Inside a liquid handler's column, this slide carries the probe up and down on two rods, driven by a belt.

X forward, Y sideways, from the column's axis; Z up from the slide's lower end (mm).
- Room: X ±30, Y ±22, with 8.4 round ribs at (-3, -19) and (26, 19).
- Rods, 8 diameter, at (21.5, -11.5) and (-9, -6.5), in plain bushes 10 outside and 8 long.
- Belt: its back runs at X 4, its middle at Y 10.5. A clamp plate takes M3 screws at Y 4 and 17.
- Drive pulley reaches Z 5 at the lowest position; idler reaches down to Z 63.5 at the highest.
- Probe mount on a face at X 29: M3 at Y -3, Z 9 and 31.
- Inductive home sensor, slide raised, ends at X -18, Y -6, Z 49.
- Probe thrust: 67 N at (47, -11).
- Unpowered, the motor holds 3.5 N; the other moving pieces weigh 1 N.
- 300 a year.

The probe stands 49 mm from the belt in plan, so its thrust tries to tip the slide. Height resists that. At 54 mm, 9.5 mm under the idler, the bushes' middles are 46 mm apart and carry 67 x 49 / 46 = 71 N. On one 8 x 8 mm bush that is 1.1 MPa.

The plan follows the column's ribs. The main body is 15 mm deep and stops 0.8 mm from the nearer one. It steps out by 5 mm only round the front rod, to keep 2.5 mm of wall there.

A lug meets the belt's back at X 4, so the clamped belt stays straight. It starts 26 mm up, 21 mm clear of the drive pulley at the bottom of the stroke.

Milled 6061-T6 keeps it light: 38.4 cm³ x 2.7 = 104 g, or 1.0 N, for 2 N in all against the 3.5 N available. The bush bores run straight through, so each pair lines up. The rear face passes 1 mm from the home sensor.

CAD program (FreeCAD, mm):

```python
"""Z slide."""

import FreeCAD as App
import Part
from FreeCAD import Vector

X = Vector(1, 0, 0)
PITCH = {3: 0.5}
CORE = {3: 2.5}
BUSH = (8, 10, 8)
SLOT_Y = -3
RODS = [(21.5, -11.5), (-9, -6.5)]
BELT_X = -4
BELT_Y = 10.5
PULLEY_D = 13.6
BELT_T = 1.2
BELT_PLATE = (18.6, 19, 5)
BELT_BACK = BELT_X + PULLEY_D / 2 + BELT_T
SLIDE_H, SLIDE_FRONT = 54, 29
HOLDER_X = (40, 61)
HOLDER_H = 40
# diameter, length, grip, places, direction into the slide
SCREWS = {
    "Belt screw": (3, 10, BELT_PLATE[2], [Vector(BELT_BACK, BELT_Y + s * 6.5, 40) for s in (-1, 1)], X),
    "Holder screw": (3, 40, HOLDER_X[1] - SLIDE_FRONT + 0.5,
                     [Vector(SLIDE_FRONT, SLOT_Y, HOLDER_H / 2 + s * 11) for s in (-1, 1)], -X),
}


def block(x, y, z):
    """Each size is (from, to)."""
    return Part.makeBox(x[1] - x[0], y[1] - y[0], z[1] - z[0], Vector(x[0], y[0], z[0]))


def thread(shape, d, depth, places, way):
    for p in places:
        shape = shape.cut(Part.makeCylinder(d / 2, depth, p, way))
        shape = shape.cut(Part.makeCylinder(CORE[d] / 2, depth + 3 * PITCH[d], p, way))
    return shape


def tapped(shape, *names):
    for name in names:
        d, length, grip, places, way = SCREWS[name]
        shape = thread(shape, d, length - grip + 1.5, places, way)
    return shape


part = block((-17, SLIDE_FRONT), (-14, 1), (0, SLIDE_H))
part = part.fuse(block((14, SLIDE_FRONT), (-19, -14), (0, SLIDE_H)))
part = part.fuse(block((BELT_BACK, 15), (1, 20), (26, SLIDE_H)))  # belt lug
part = part.removeSplitter()
for x, y in RODS:
    part = part.cut(Part.makeCylinder(BUSH[1] / 2, SLIDE_H, Vector(x, y, 0)))
part = tapped(part, "Holder screw", "Belt screw")

result = part
Part.show(result)
```
